The plunger described here keeps a drone's battery pack from sliding out rearward, and a thumb pushes it up to let go. Coordinates in mm: z up from the floor, y rearward from the aircraft's centre, x from the centre line.

It works in a window 8.2 square in the pack's floor, which lies from z 8.8 to 9.8, y 47.45 to 55.65. Guides above it stand at x ±4.15, and a cross wall at y 51.5; both reach from the roof down to z 16. Ahead of the window a wall stands at y 47.4. The pack's roof is at z 21.5 and must stop the plunger after 1.5 of travel. A coil spring, 3.4 outside and 2.6 inside, presses down at (0, 49.45) with 3 to 5 N.

The aircraft's belly is from z 7.5 to 8.7. Its cross bar runs from y 50.35 to 52.25, with an opening ahead of it, 8.5 wide and from y 47.3; behind the bar the belly ends. The pack goes in toward −y, with 0.3 of play on each side, and must latch by itself. Nothing may stand below the belly.

A sliding lock, 1.6 wide, comes to rest at x 0 with its foot at z 12.5, y 52.65 to 55.65. It must block the plunger, and free it when slid 3 toward +x, its foot at the same height. 50,000 a year.

The cross bar must end up between two features: a barb ahead of it that holds the pack, and a thumb pad behind it. The barb's rear face is upright at y 50.1 and reaches z 7.55, so it overlaps the bar by 1.15 mm. The 1.5 mm of travel lifts it clear. Its front slopes at about 31°, so the pack rides over the bar as it is pushed in. The barb is 7.4 mm wide, which leaves 0.55 mm on each side in the belly's opening, while pack and plunger together can stand 0.4 mm off centre. At the plunger's full 8 mm it would have only 0.25 mm, and could catch on the opening's edge by 0.15 mm and fail to latch. The pad ends flush with the belly at z 7.5.

A flange 10 mm wide and 1 mm thick rests on the pack's floor and stops the plunger going down. Two cheeks rise to z 20, run in the guides and meet the roof after 1.5 mm. A peg between them centres the spring.

A post reaches z 12.2, 0.3 mm under the lock's foot. Locked, the barb can rise that far, and play in the lock and the pack adds up to 0.5 mm; it still overlaps the bar by 0.35 mm.

Acetal slides on the case and bar without grease, and injection moulding makes the piece whole.

The part in FreeCAD (millimetres):

```python
"""Battery latch."""

import math
import FreeCAD as App
import Part
from FreeCAD import Vector

WALL = 1.2
SIDES = (1, -1)
REAR_Z = 11
SPRING_SEAT = -2.3
BELLY_Z = REAR_Z + SPRING_SEAT - WALL
PACK_WALL = 1.0
PACK_Z = BELLY_Z + WALL + 0.1
PACK_TOP = 22.5
PACK_FLOOR, PACK_ROOF = PACK_Z + PACK_WALL, PACK_TOP - PACK_WALL
LATCH_X = 4
LATCH_FRONT = 47.55
LATCH_REAR = 55.55
LATCH_TRAVEL = 1.5
LATCH_TOP, LATCH_CHEEK, LATCH_POST = PACK_FLOOR + 1, 51.35, 12.2
BARB_Y, BARB_LAND, BARB_H, BARB_PLAY, BAR_W = 50.1, 0.45, 1.25, 0.25, 1.9
BARB_W = 7.4   # narrower than the plunger, which can stand 0.4 off centre in the belly's opening
BELLY_END = BARB_Y + BARB_PLAY + BAR_W
LATCH_SPRING_D = 3.4
LATCH_WIRE = 0.4
LATCH_SPRING_Y = (LATCH_FRONT + LATCH_CHEEK) / 2
LOCK_FRONT = 52.65
TOE_W = 1.6


def tan(angle):
    return math.tan(math.radians(angle))


def block(x0, x1, y0, y1, z0, z1):
    return Part.makeBox(x1 - x0, y1 - y0, z1 - z0, Vector(x0, y0, z0))


def pad(x0, x1, y0, y1, z0, z1, taper):
    """A drafted block: the plan holds at z0 and narrows upward to z1."""
    t = (z1 - z0) * tan(taper)
    # a wedge narrows along y, so it is drawn lying down and then stood up
    wedge = Part.makeWedge(x0, z0, -y1, -y1 + t, x0 + t,
                           x1, z1, -y0, -y0 - t, x1 - t)
    wedge.rotate(Vector(0, 0, 0), Vector(1, 0, 0), 90)
    return wedge


def boss(x, y, d, z0, z1, taper):
    """A round drafted boss: d holds at z0 and narrows toward z1."""
    h = z1 - z0
    return Part.makeCone(d / 2, d / 2 - h * tan(taper), h, Vector(x, y, z0))


def across(profile, half):
    """A side profile (y, z) extruded to both sides."""
    points = [Vector(-half, y, z) for y, z in profile]
    return Part.Face(Part.makePolygon(points + points[:1])).extrude(Vector(2 * half, 0, 0))


def thumb_pad(y0, y1, r, taper):
    """The thumb pad: full size at PACK_Z, narrowing down to BELLY_Z, with conical corners."""
    h = PACK_Z - BELLY_Z
    t = h * tan(taper)
    long = across([(y0, PACK_Z), (y1, PACK_Z), (y1 - t, BELLY_Z), (y0 + t, BELLY_Z)], LATCH_X - r)
    points = [Vector(x, y0 + r, z) for x, z in (
        (-LATCH_X, PACK_Z), (LATCH_X, PACK_Z), (LATCH_X - t, BELLY_Z), (-LATCH_X + t, BELLY_Z))]
    wide = Part.Face(Part.makePolygon(points + points[:1])).extrude(Vector(0, y1 - y0 - 2 * r, 0))
    corners = []
    for x, y, turn in ((LATCH_X - r, y1 - r, 0), (-LATCH_X + r, y1 - r, 90),
                       (-LATCH_X + r, y0 + r, 180), (LATCH_X - r, y0 + r, 270)):
        corner = Part.makeCone(r - t, r, h, Vector(0, 0, 0), Vector(0, 0, 1), 90)
        corner.Placement = App.Placement(Vector(x, y, BELLY_Z), App.Rotation(Vector(0, 0, 1), turn))
        corners.append(corner)
    return long.multiFuse([wide] + corners).removeSplitter()


def make_battery_latch():
    """A sprung plunger in the pack's tail: its barb drops before the belly's cross bar, and its thumb pad lies behind that, flush with the belly."""
    latch = block(-LATCH_X, LATCH_X, LATCH_FRONT, LATCH_REAR, PACK_Z, PACK_FLOOR)
    parts = [
        block(-LATCH_X - 1, LATCH_X + 1, LATCH_FRONT, LATCH_REAR, PACK_FLOOR, LATCH_TOP),
        across([(LATCH_FRONT, PACK_Z), (BARB_Y - BARB_LAND, PACK_Z - BARB_H), (BARB_Y, PACK_Z - BARB_H), (BARB_Y, PACK_Z)], BARB_W / 2),
        thumb_pad(BELLY_END + BARB_PLAY, LATCH_REAR, 0.6, 5),
    ]
    for s in SIDES:
        x0, x1 = sorted((s * (LATCH_X - 1.2), s * LATCH_X))
        parts.append(pad(x0, x1, LATCH_FRONT, LATCH_CHEEK, LATCH_TOP, PACK_ROOF - LATCH_TRAVEL, 0.5))
    parts.append(boss(0, LATCH_SPRING_Y, LATCH_SPRING_D - 2 * LATCH_WIRE - 0.2, LATCH_TOP, LATCH_TOP + 3, 3))
    parts.append(pad(-TOE_W / 2, TOE_W / 2, LOCK_FRONT + 0.2, LATCH_REAR - 0.2, LATCH_TOP, LATCH_POST, 2))
    return latch.multiFuse(parts).removeSplitter()


result = make_battery_latch()
Part.show(result)
```
